On the motor shaft of a robot's elbow, a hub carries a small slipping clutch; 4,000 a year. The shaft's seat is 19.04 mm in diameter. Counted from the inner ring of the 20 x 32 x 7 mm bearing that the hub holds in place, it ends at 12.5 mm, where an encoder disc with a 23 mm skirt, 1.8 mm deep, caps it. A fixed plate with a 28 mm hole lies over the bearing's outer ring, and its top stands at 1.5 mm. The clutch stack is a 0.5 mm lining of 30 mm outside diameter bonded to the hub, a loose star 2 mm thick with a 23.2 mm bore, a second 0.5 mm lining, and a 1 mm pressure ring whose 23.2 mm bore has flats 21.5 mm apart. A wave spring 1.8 mm high presses with 210 N against a 1 mm retaining ring for a 23 mm shaft. The clutch slips at 2.0 N m, and the shaft turns at up to 3,030 rpm.

Everything on this hub is stacked along 12.5 mm, so the heights settle the shape. A narrow end face rests on the bearing's inner ring only. At 2 mm, 0.5 mm clear of the fixed plate, follows a flange, 1.4 mm thick and 30.2 mm across, that backs the first lining. Above it the hub is 23 mm in diameter, and the star turns on it with 0.1 mm of play all round.

The two flats, 21.4 mm apart, begin only at the star's upper face, 5.9 mm up. The star keeps a full round seat, and the pressure ring above it is driven. The retaining ring's groove runs from 9.1 to 10.2 mm. The spring presses the ring against the groove's upper wall, which sets the spring to its 1.8 mm. A groove no wider than the 1 mm ring would lack the 0.1 mm of play that the ring needs to snap in, so I make it 1.1 mm wide. The play lies under the ring, where it doesn't change the spring's height.

The wall is 2 mm and falls to 1.2 mm at the flats, so I take heat-treatable 42CrMo4. The hub is turned from hollow bar, its flats are milled, and its 19 mm bore is ground for a 0.04 mm press fit that passes the slip torque without a key.

CAD program (CadQuery, mm):

```python
"""Medium brake hub."""

import cadquery as cq

LEAD = 0.4
RETAINER = 1
RETAINER_GROOVE = 0.6
RETAINER_PLAY = 0.1  # under the ring, which the spring presses against its groove's upper wall

HUB_AT, HUB_FLANGE, HUB_FACE, HUB_TOP, HUB_FLAT = 4.5, 6.5, 7.9, 17, 0.8  # heights above z = 0, then the depth of a flat; the hub stands on the bearing's inner ring at HUB_AT
LINING = 0.5
LINING_WIDE = 3.6
STAR = 2
PRESSURE_RING = 1
BRAKE_SPRING = 1.8


class Size:
    """The sizes of the elbow's joint that the hub uses, from the diameter of the shaft's bearing journal."""

    def __init__(self, journal):
        self.seat_d, self.hub_d = journal - 1, journal + 3
        self.lining_r = self.hub_d / 2 + LINING_WIDE


MEDIUM = Size(journal=20)

STAR_AT = HUB_FACE + LINING
PRESSURE_AT = STAR_AT + STAR + LINING
RETAINER_AT = PRESSURE_AT + PRESSURE_RING + BRAKE_SPRING


def brake_hub_section(j):
    """z = 0 lies 4.5 mm below the bearing's inner ring, on which the hub stands; z points toward the encoder disc."""
    bore, r, groove = j.seat_d / 2, j.hub_d / 2, j.hub_d / 2 - RETAINER_GROOVE
    return [(bore + 0.2, HUB_AT), (r - 0.2, HUB_AT), (r - 0.2, HUB_FLANGE), (j.lining_r, HUB_FLANGE), (j.lining_r, HUB_FACE), (r, HUB_FACE), (r, RETAINER_AT - RETAINER_PLAY), (groove, RETAINER_AT - RETAINER_PLAY),
            (groove, RETAINER_AT + RETAINER), (r, RETAINER_AT + RETAINER), (r, HUB_TOP - 0.2), (r - 0.2, HUB_TOP), (bore, HUB_TOP), (bore, HUB_AT + LEAD)]


def brake_hub(j):
    hub = cq.Workplane("XZ").polyline(brake_hub_section(j)).close().revolve(360, (0, 0, 0), (0, 1, 0))
    flats = (  # two flats
        cq.Workplane("XY")
        .workplane(offset=STAR_AT + STAR)
        .pushPoints([(-j.hub_d / 2, 0), (j.hub_d / 2, 0)])
        .rect(2 * HUB_FLAT, j.hub_d)
        .extrude(HUB_TOP)
    )
    return hub.cut(flats)


result = brake_hub(MEDIUM)
```
